A stub antenna points backward from a small quadcopter's tail, and needs a holder on two posts that are already there.

In mm, x runs to the tail along the antenna's axis, z is up from that axis:
- Posts: upright, 3.5 across, at x = 41.5, 4.25 to each side, free from z = -16 to z = 9. The last 6 mm at each end is knurled, to the same size.
- Antenna: a 3 mm stem that leads forward past the posts. From x = 46.5 it widens to 12.8 at x = 52.5, and a 15.6 cap begins at x = 54.5. It is put in from behind, and a cable tie drawn tight on the stem, against the holder's front, keeps it from backing out.
- Round ducts, 91.2 across, stand on both sides, their axes at x = 47, 53.25 from the centreline.
- The holder slides down the posts by hand with about 20 N and then stays at its height without fasteners.
- Production: 500 a year.

The holder has to grip two posts by spring alone and cradle a cone, in a gap that narrows to 15.3 mm. Printed PA12 gives the springiness and the shape without a tool.

Two sleeves, joined side by side, are 5.2 mm thick and 11 mm high. Their bores are 3.47 mm, 0.03 mm under the posts. A slit of 0.7 mm splits each sleeve into a front and a rear jaw, which meet in a 1.6 mm web between the posts. The jaws can open a little, so the holder slides under hand force and stays by friction. Countersinks below lead the posts in. Printing alone can't hold this fit: it is good to about 0.2 mm, so a bore printed at 3.47 mm may be loose on its post or too tight to slide. The bores are therefore printed at 3.2 mm, which leaves at least 0.07 mm to cut, and reamed to 3.47 mm. At 500 holders a year, that is 1,000 bores to ream. The model below shows the finished holder; for the print file, `HOLDER_BORE` is set to 3.2.

Behind the sleeves, a cup widens from 11 to 15.6 mm, flush with the antenna's cap. Inside, it follows the antenna's taper with 0.2 mm of play, and its wall is 1.2 mm at the mouth. A 3.4 mm hole lets the stem through to the front.

CAD program (build123d, mm):

```python
"""Antenna holder."""

from build123d import *

POST_D = 3.5
TAIL_POST = (41.5, 4.25)
SLEEVE_LEAD_IN = 0.4
ANTENNA_D = 15.6
ANTENNA_CAP_X = 54.5
HOLDER_H, HOLDER_SLEEVE_D, CONE_X, CONE_END, CONE_D = 11, 5.2, 44, 52.5, 11
# The bore is drawn as reamed; for the print file it is set to 3.2
HOLDER_BORE, HOLDER_SLIT, HOLDER_WEB = POST_D - 0.03, 0.7, 1.6  # each sleeve is slit into two springy jaws, and the holder slides at about 20 N
STEM_D = 3
CUP_WALL = 1.2
CUP_PLAY = 0.2
FLIP = Rot(180, 0, 0)


def pair(point):
    return [(point[0], -point[1]), point]


def antenna_neck(play=0):
    """The taper from the antenna's stem to its cap, which the holder's cup takes."""
    neck = ANTENNA_D / 2 - CUP_WALL - CUP_PLAY + play
    return [(CONE_X + 2.5, STEM_D / 2 + play), (CONE_END, neck), (ANTENNA_CAP_X, neck)]


front = TAIL_POST[0] - HOLDER_SLEEVE_D / 2
with BuildPart() as holder:
    with BuildSketch(Plane.XY.offset(-HOLDER_H / 2)), Locations((TAIL_POST[0], 0)):
        SlotCenterToCenter(2 * TAIL_POST[1], HOLDER_SLEEVE_D, 90)
        with GridLocations(0, HOLDER_WEB + 2 * TAIL_POST[1], 1, 2):
            RectangleRounded(HOLDER_SLIT, 2 * TAIL_POST[1], 0.3, mode=Mode.SUBTRACT)
    extrude(amount=HOLDER_H)
    revolve(Face(Wire.make_polygon([(CONE_X, 0), (CONE_X, CONE_D / 2), (CONE_END, ANTENNA_D / 2), (ANTENNA_CAP_X, ANTENNA_D / 2), (ANTENNA_CAP_X, 0)])), Axis.X)
    revolve(Face(Wire.make_polygon([(front, 0), (front, STEM_D / 2 + CUP_PLAY), *antenna_neck(CUP_PLAY), (ANTENNA_CAP_X, 0)])), Axis.X, mode=Mode.SUBTRACT)
    with Locations([Pos(*p, -HOLDER_H / 2) * FLIP for p in pair(TAIL_POST)]):
        CounterSinkHole(HOLDER_BORE / 2, POST_D / 2 + SLEEVE_LEAD_IN, HOLDER_H, 90)

result = holder.part
```
